- Three gears round one motor pinion form the first stage of a joint reducer, at 3.2 to 1.
- Pinion: 15 teeth, module 1.25, 20°, shift +0.3, at 39.375 mm centre distance.
- The gears' axes stand 68.2 mm apart.
- Shaft: ten-tooth involute spline, module 1.25, shift 0.8, 14 mm outside and 11.4 mm at the root. One tooth is 0.5 mm lower and times the shaft.
- Retaining rings on the shaft leave 7 mm for the gear.
- Torque on each gear: 8.1 N m rated, 40.5 N m momentary, both ways, in grease.
- Backlash: the next stage divides it by 40; at the output it may add 0.2 arc minute.
- All three must mesh in the same phase, and the fitter must see it.
- 24,000 a year.

A ratio of 3.2 on 15 teeth makes 48. The centre distance equals 1.25 × 63 / 2, so the shifts must cancel and the gear takes -0.3. Its tip diameter is then 61.75 mm, 6.4 mm clear of its neighbour.

The teeth carry 8.1 / 0.03 = 270 N, and five times that at the peak. I use 16MnCr5, carburised for hard flanks over a tough core. The blank is turned, broached and then hobbed.

The teeth are thinned by 0.05 mm. At 30 mm radius that is 5.7 arc minutes, or 0.14 at the output.

One spline groove is 0.5 mm shallower, so only the low tooth of the shaft enters it. A gear tooth lines up with that groove, because the hobbing arbor locates on it. A dimple on top shows the fitter where it is. Gear and shaft are paired after hardening, to push on without play.

The model, in build123d:

```python
"""Spur gear. A tooth, the master tooth's groove and the timing dimple lie on +x."""

import math
from build123d import *

MODULE = 1.25
PRESSURE_ANGLE = 20
GEAR_TEETH = 48
GEAR_SHIFT = -0.3
GEAR_BACKLASH = 0.05  # 0.14' at the output
GEAR_D = MODULE * (GEAR_TEETH + 2 + 2 * GEAR_SHIFT)
GEAR_WIDTH = 7
SPLINE_D = 14
SPLINE_TEETH = 10
SPLINE_SHIFT = 0.8  # stub teeth on a thick core; gears and shafts are paired after hardening to push on without play
SPLINE_BORE, SPLINE_HUB_D = 12, 14.3  # the gear's bore and the root of its grooves
MASTER_DROP = 0.5  # of the master tooth's tip and its groove's root
TIMING_D, TIMING_DEPTH = 1.5, 0.3  # a dimple on top of the gear marks the master tooth's groove
GEAR_TIMING_R = 16.5
DOWN = (Align.CENTER, Align.CENTER, Align.MAX)


def polar(r, angle):
    return r * math.cos(math.radians(angle)), r * math.sin(math.radians(angle))


def tooth_half_angle(d, teeth, shift, thinning=0.0):
    """Half the angle that an involute tooth takes at diameter d."""
    pressure = math.radians(PRESSURE_ANGLE)
    pitch_d = MODULE * teeth
    here = math.acos(min(1, pitch_d * math.cos(pressure) / d))
    thickness = MODULE * (math.pi / 2 + 2 * shift * math.tan(pressure)) - thinning
    return math.degrees(thickness / pitch_d + math.tan(pressure) - pressure - math.tan(here) + here)


def hobbed_root(teeth, shift):
    return MODULE * (teeth - 2.5 + 2 * shift)


def toothed(teeth, root_d, tip_d, shift, thinning=0.0):
    """Involute teeth, the first on +x."""
    start_d = max(root_d, MODULE * teeth * math.cos(math.radians(PRESSURE_ANGLE)))
    flank = [(d / 2, tooth_half_angle(d, teeth, shift, thinning)) for d in (start_d, (3 * start_d + 2 * tip_d) / 5, tip_d)]
    pitch, foot = 360 / teeth, flank[0][1]
    with BuildSketch() as wheel:
        with BuildLine():
            for a in (k * pitch for k in range(teeth)):
                for side in (-1, 1):
                    ThreePointArc(*(polar(r, a + side * half) for r, half in flank))
                    if start_d > root_d:
                        Line(polar(root_d / 2, a + side * foot), polar(start_d / 2, a + side * foot))
                CenterArc((0, 0), tip_d / 2, a - flank[2][1], 2 * flank[2][1])
                CenterArc((0, 0), root_d / 2, a + foot, pitch - 2 * foot)
        make_face()
    return wheel.sketch


teeth = toothed(GEAR_TEETH, hobbed_root(GEAR_TEETH, GEAR_SHIFT), GEAR_D, GEAR_SHIFT, GEAR_BACKLASH)
spline = toothed(SPLINE_TEETH, SPLINE_BORE, SPLINE_HUB_D, SPLINE_SHIFT)
with BuildPart() as gear:
    with BuildSketch():
        add(teeth)
        add(spline, mode=Mode.SUBTRACT)
        with Locations((SPLINE_HUB_D / 2, 0)):
            Rectangle(2 * MASTER_DROP, SPLINE_D / 2)
    extrude(amount=GEAR_WIDTH)
    with Locations((GEAR_TIMING_R, 0, GEAR_WIDTH)):
        Cylinder(TIMING_D / 2, TIMING_DEPTH, align=DOWN, mode=Mode.SUBTRACT)

result = gear.part
```
